- Seats a toggle clamp on the front of a shaking tray.
- Datum: the tray base's top face, 32 mm behind its front edge, on the centre line. The base is 254 wide.
- Clamp: foot 46 x 32, from y -30 to 2; four M4 screws at x ±18, y -23 and -3, which go on into the base. Its spindle lies 21 above its foot.
- The spindle must lie 29 above the datum to meet a sliding gate.
- The base also has M4 threads at (±116, 0).
- Side walls begin at y 13.
- The clamp pushes rearward with 400 N.
- Shaking: 30 m/s² sideways.
- Make 600 a year.

The spindle's height settles the thickness: 29 - 21 = 8 mm. Laminate of that thickness is light, and the clamp's screws pass through it into the base, so the pad itself is only squeezed.

The clamp's push tries to lift its rear: 400 × 29 = 11,600 N mm about the pad's front edge. The rear pair of screws, 28 mm from that edge, takes most of it, about 190 N each. That is why the seat runs forward to y -31, just past the clamp's foot: a shorter one would raise the pull.

The outline is a 254 x 22 strip across the tray with a 48 x 20 seat in front, routed in one pass, with 5 mm corners except at the rear edge. Two countersunk screws near its ends hold it before the clamp goes on. The strip ends 2 mm before the side walls.

The part in OpenSCAD (millimetres):

```openscad
// Clamp pad.

$fn = 96;

function grid(xs, ys) = [for (x = xs, y = ys) [x, y]];
function shifted(points, by) = [for (p = points) p + by];

eps = 0.01;

M4 = 4;
M4_CLEAR = 4.5;
SUNK_HEAD = 2.24;  // ISO 10642 head, in diameters
TRAY_W = 254;
CLAMP_PAD_T = 8;
CLAMP_PAD_D = 22;
CLAMP_PAD_Y = -313;
CLAMP_SEAT = [48, 20];
CLAMP_PAD_R = 5;
CLAMP_PAD_HOLES = [[-116, 0], [116, 0]];
CLAMP_Y = -341;
CLAMP_HOLES = grid([-18, 18], [5, 25]);
TRAY_CLAMP_SCREWS = shifted(CLAMP_HOLES, [0, CLAMP_Y]);

// Holes go down from z = 0.
module drilled(d, depth) {
    translate([0, 0, -depth - eps])
        cylinder(d = d, h = depth + 2 * eps);
}

module sunk(d, mouth) {
    depth = (mouth - d) / 2;
    translate([0, 0, -depth])
        cylinder(d1 = d, d2 = mouth + 2 * eps, h = depth + eps);
}

module countersunk(d, clear, depth) {
    drilled(clear, depth);
    sunk(clear, SUNK_HEAD * d);
}

// The back corners stay square: the plate is rounded overlong, then cut to depth.
module outline() {
    r = CLAMP_PAD_R;
    difference() {
        offset(r = r) offset(delta = -r)
            offset(r = -r) offset(delta = r)
                union() {
                    translate([-TRAY_W / 2, -CLAMP_PAD_D / 2])
                        square([TRAY_W, CLAMP_PAD_D + 2 * r]);
                    translate([-CLAMP_SEAT.x / 2, -CLAMP_PAD_D / 2 - CLAMP_SEAT.y])
                        square([CLAMP_SEAT.x, CLAMP_SEAT.y + r]);
                }
        translate([-TRAY_W / 2 - 1, CLAMP_PAD_D / 2])
            square([TRAY_W + 2, 2 * r + 1]);
    }
}

module pad() {
    difference() {
        linear_extrude(CLAMP_PAD_T) outline();
        for (p = CLAMP_PAD_HOLES)
            translate([p.x, p.y, CLAMP_PAD_T])
                countersunk(M4, M4_CLEAR, CLAMP_PAD_T);
        for (p = shifted(TRAY_CLAMP_SCREWS, [0, -CLAMP_PAD_Y]))
            translate([p.x, p.y, CLAMP_PAD_T])
                drilled(M4_CLEAR, CLAMP_PAD_T);
    }
}

pad();
```
